This is the outer, rotating housing of a hub motor that drives a restaurant robot; 4,000 a year.

Measure from the open end, where a cover closes it, outward along the axle. The cover centres in a 116 mm bore, 3 mm deep, and is held by six M3 screws on a 122 mm circle. The magnet ring is also 116 mm across; its far end must stop at 32 mm. A 6002 bearing (32 x 9 mm), whose outer ring turns with the housing, occupies 26 to 35 mm. The fixed axle ends at 35.5 mm. The stator's coils reach to 34 mm, between radii of 37 and 49 mm.

Only 0.6 mm of air lies between magnets and stator. A rubber tyre is bonded round the outside, which should be 128 mm across at the open end and at most 42 mm long. Wheel load up to 360 N, torque 5 N m, 12 at peak. The outer end gets mopping water.

With 0.6 mm of air, magnets and bearing must share one axis. I die-cast the cup in A380 and then turn the mouth, magnet seat and bearing seat in one chucking, so their runout does not depend on the casting. Turning it from solid would waste most of a 128 mm billet, 4,000 times a year.

The outer end is closed, so water has no way in there. The wall is 6 mm thick at the mouth, which leaves 1.5 mm on each side of the M3 threads. The outside narrows by 1 degree so that it leaves the die, and the tyre bonds to that cone.

A step at 32 mm stops the magnet ring. The bearing sits in a boss with a 0.02 mm press fit. Six ribs run from the boss to the drum and stiffen a floor that is only 2.5 mm thick between them. They are tall at the boss and low under the coils, where 1.7 mm of air remains. Paint protects the outside.

The part in FreeCAD (millimetres):

```python
"""Hub cup. z runs outward along the axle, and the open end lies at z = -18: add 18 to z for the distance from the open end."""

import FreeCAD as App
import Part
from FreeCAD import Vector
from math import cos, radians, sin, tan

UP = Vector(0, 0, 1)
CUP_D, CUP_MOUTH, CUP_FACE, CUP_FLOOR = 128, -18, 23, 19.5
CUP_DRAFT, CUP_BORE, CUP_STEP = 1, 116, 14  # the magnet ring's seat and shoulder
CUP_SCREW_R, CUP_SCREWS, CUP_RIBS = 61, 6, 6
OUTER_BEARING, OUTER_BEARING_Z = (15, 32, 9, 20.4), 8  # 6002: bore, outside, width, inner ring
BEARING_GRIP = 0.02


def outline(*corners):
    """A face in the XZ plane through corners (u, v) or (u, v, radius)."""
    points = [Vector(c[0], 0, c[1]) for c in corners]
    parts = []
    for i, (corner, p) in enumerate(zip(corners, points)):
        if len(corner) == 3:
            radius = corner[2]
            a = (points[i - 1] - p).normalize()
            b = (points[(i + 1) % len(points)] - p).normalize()
            half = a.getAngle(b) / 2
            reach = radius / tan(half)
            middle = p + (a + b).normalize() * (radius / sin(half) - radius)
            parts.append([p + a * reach, middle, p + b * reach])
        else:
            parts.append([p])
    edges = []
    for i, part in enumerate(parts):
        edges.append(Part.LineSegment(parts[i - 1][-1], part[0]).toShape())
        if len(part) == 3:
            edges.append(Part.Arc(*part).toShape())
    return Part.Face(Part.Wire(edges))


def turned(*corners):
    """A round piece from half of its section, (radius, z), revolved about z."""
    return outline(*corners).revolve(Vector(0, 0, 0), UP, 360)


def solid_of(profile):
    return turned((0, profile[0][1]), *profile, (0, profile[-1][1]))


def cup_radius(z):
    return CUP_D / 2 - (z - CUP_MOUTH) * tan(radians(CUP_DRAFT))


def cup_screws():
    return [(CUP_SCREW_R * cos(radians(a)), CUP_SCREW_R * sin(radians(a))) for a in range(0, 360, 360 // CUP_SCREWS)]


def cup_casting(stock=0.0):
    """The cup before it is bored. Both seats always have metal to turn away; stock is what the mouth has on top."""
    seat, shoulder, mouth, lean = OUTER_BEARING[1] / 2, OUTER_BEARING_Z + OUTER_BEARING[2], CUP_MOUTH - stock, tan(radians(1.5))
    bore, boss = CUP_BORE / 2 - 0.3, seat + 4
    outside = [(0, CUP_FACE - 1), (50, CUP_FACE - 1), (51, CUP_FACE), (cup_radius(CUP_FACE), CUP_FACE, 2), (cup_radius(mouth), mouth)]
    drum = [(bore, mouth), (bore - lean * (CUP_FLOOR - mouth), CUP_FLOOR, 1.5), (boss + 0.6, CUP_FLOOR, 1.5)]
    pocket = [(boss, OUTER_BEARING_Z, 0.8), (seat - 0.3, OUTER_BEARING_Z), (seat - 0.8, shoulder - 0.4), (seat - 2.5, shoulder - 0.4), (seat - 2.7, CUP_FLOOR - 0.5, 1), (0, CUP_FLOOR - 0.5)]
    cup = turned(*outside, *drum, *pocket)

    side = outline((boss - 1, OUTER_BEARING_Z + 3), (29, CUP_STEP + 1), (33, CUP_FLOOR - 1.8), (bore - 0.5, CUP_FLOOR - 1.8), (bore - 0.5, CUP_FLOOR + 1), (boss - 1, CUP_FLOOR + 1))
    side.translate(Vector(0, -3, 0))
    low, high = OUTER_BEARING_Z, CUP_FLOOR + 2
    end = Part.Face(Part.makePolygon([Vector(0, 1, low), Vector(0, 1.7, high), Vector(0, -1.7, high), Vector(0, -1, low), Vector(0, 1, low)]))
    rib = side.extrude(Vector(0, 6, 0)).common(end.extrude(Vector(CUP_D, 0, 0)))
    ribs = [rib.rotated(Vector(0, 0, 0), UP, k * 360 / CUP_RIBS) for k in range(CUP_RIBS)]
    return cup.fuse(ribs).removeSplitter()


def cup_seats():
    """The bored profiles, each from its mouth inward: the magnet ring's seat, and the 6002's, 32 N7."""
    ring, seat = CUP_BORE / 2, (OUTER_BEARING[1] - BEARING_GRIP) / 2
    return [(ring + 0.5, CUP_MOUTH), (ring, CUP_MOUTH + 0.5), (ring, CUP_STEP), (ring - 2, CUP_STEP)], [(seat + 0.5, OUTER_BEARING_Z), (seat, OUTER_BEARING_Z + 0.5), (seat, OUTER_BEARING_Z + OUTER_BEARING[2]), (seat - 3, OUTER_BEARING_Z + OUTER_BEARING[2])]


cup = cup_casting()
ring, bearing = cup_seats()
cup = cup.cut(turned(*ring, (ring[-1][0], CUP_MOUTH)))
cup = cup.cut(solid_of(bearing))
for x, y in cup_screws():
    cup = cup.cut(Part.makeCylinder(3 / 2, 9, Vector(x, y, CUP_MOUTH), UP))

result = cup.removeSplitter()
Part.show(result)
```
